Two of these keep a toothed belt on its pulley, one at each end of the teeth, 2,000 a year in all. Each fills a gap of 1.5 mm between the toothed part, 16.43 mm across, and a ball bearing on the same 12.01 mm shaft. The bearing's inner ring reaches 15.8 mm across, and everything outside that stands still while the shaft turns at up to 2,222 rpm. The belt's back runs 9.5 mm from the axis, and the belt may lean lightly on the flange. Pulley, flanges and bearings go into their housing together through a 24 mm bore.

The flange has to stand higher than the belt's back yet pass a 24 mm bore. At 21 across it stands 1 mm above the back and clears the bore by 1.5 all round.

It is also the spacer between teeth and bearing. The rim is 1 mm thick, and a hub 15 across adds 0.5. Only the hub meets the bearing, on its inner ring, so the rim can't rub on the parts that stand still.

From just outside the teeth, the face toward the belt falls back by 0.3 mm to the rim, which leads a wandering belt in.

Turning from 6061-T6 bar suits so small a round part. The bore is reamed to 11.98, which gives 0.03 of press on the shaft, so the flange turns with the pulley without screws.

The model, in CadQuery:

```python
"""Drive flange."""

import cadquery as cq

PULLEY_D = 16.43
FLANGE_D, FLANGE_T, FLANGE_HUB, FLANGE_TAPER = 21, 1, 0.5, 0.3
DRIVE_HUB = 15
DRIVE_FLANGE_BORE = 11.98


def turned(points):
    """A round piece from its half section (radius, z)."""
    return cq.Workplane("XZ").polyline(points).close().revolve(360, (0, 0, 0), (0, 1, 0))


def flange_points(hole, hub):
    """Half section of a belt flange; z = 0 lies against the teeth, and the hub meets the bearing's inner ring."""
    top = FLANGE_T + FLANGE_HUB
    return [(hole / 2 + 0.3, 0), (PULLEY_D / 2 + 0.5, 0), (FLANGE_D / 2, FLANGE_TAPER), (FLANGE_D / 2, FLANGE_T), (hub / 2, FLANGE_T), (hub / 2, top), (hole / 2, top), (hole / 2, 0.3)]


flange = turned(flange_points(DRIVE_FLANGE_BORE, DRIVE_HUB))

result = flange
```
